Users of a pressure sprayer pull this button to let the air out before they open the bottle. It sits on the stem of the relief valve, above the cap of the head.

Take the stem's shoulder as the datum. The shoulder is 3.9 mm across and stands 0.7 mm above the cap. From it rise two prongs, together 3.2 mm across. Their barbs are 3.9 mm across, begin 6.6 mm up, and the prongs end 8.8 mm up. The button goes on last, from above, by hand.

Two fingertips or a nail must get under it and lift 2 mm against a spring of about 6.5 N. The pump knob's stalk, up to 11.3 mm thick, stands 20.3 mm away, so keep the button under 15 mm across. It gets wet and sees sun. 500,000 a year, as cheap as possible.

It is a small PP injection moulding, shaped like a mushroom: a 6.2 mm waist under a 9 mm rim. The rim is 2 mm thick and its underside starts 7.5 mm up, so a nail has about 8 mm of height above the cap. It slopes out from the waist, with no sharp ledge.

The hole is 3.3 mm wide and 6.5 mm long, just shorter than the prongs' reach. The barbs pass through and spread in a 4.3 mm recess, hooking its floor by about 0.3 mm a side. That is modest, but lifting takes only 6.5 N; a harder pull against the stop is to be tested.

The recess is open at the top, so pins from both sides of the mould meet at the catch and no undercut is needed. At 9.5 mm tall, the button covers the prongs by 0.7 mm, and the finger does not feel them. The parting line runs under the rim.

The part in CadQuery (millimetres):

```python
"""Relief button."""

import cadquery as cq
from math import radians, tan

DRAFT = 0.6
SLOPE = tan(radians(DRAFT))
PLAY = 0.2
BUTTON_D, BUTTON_H, BUTTON_RIM = (6.2, 9), 9.5, 2  # pulled to let the air out
BUTTON_SNAP = (3.3, 6.5, 0.3)  # hole, length, barb: two barbed prongs that pass through a hole of that diameter and length


def snap_socket(snap, foot, top):
    """r, z of the hole for a snap's prongs, from foot up, and of the recess for their barbs, which is open at the top."""
    hole, length, barb = snap
    r, recess = hole / 2, hole / 2 + barb + PLAY
    return [(r + SLOPE * length, foot), (r, foot + length), (recess, foot + length), (recess + 0.1, top)]


waist, rim, under = BUTTON_D[0] / 2, BUTTON_D[1] / 2, BUTTON_H - BUTTON_RIM
outline = snap_socket(BUTTON_SNAP, 0, BUTTON_H)[::-1] + [
    (waist, 0),
    (waist + 0.1, under - 1.5),
    (rim, under),
    (rim - 0.1, BUTTON_H),
]
button = (
    cq.Workplane("XZ")
    .polyline(outline)
    .close()
    .revolve(360, (0, 0, 0), (0, 1, 0))
    .faces(">Z")
    .edges(cq.selectors.RadiusNthSelector(-1))
    .fillet(0.6)
)

result = button
```
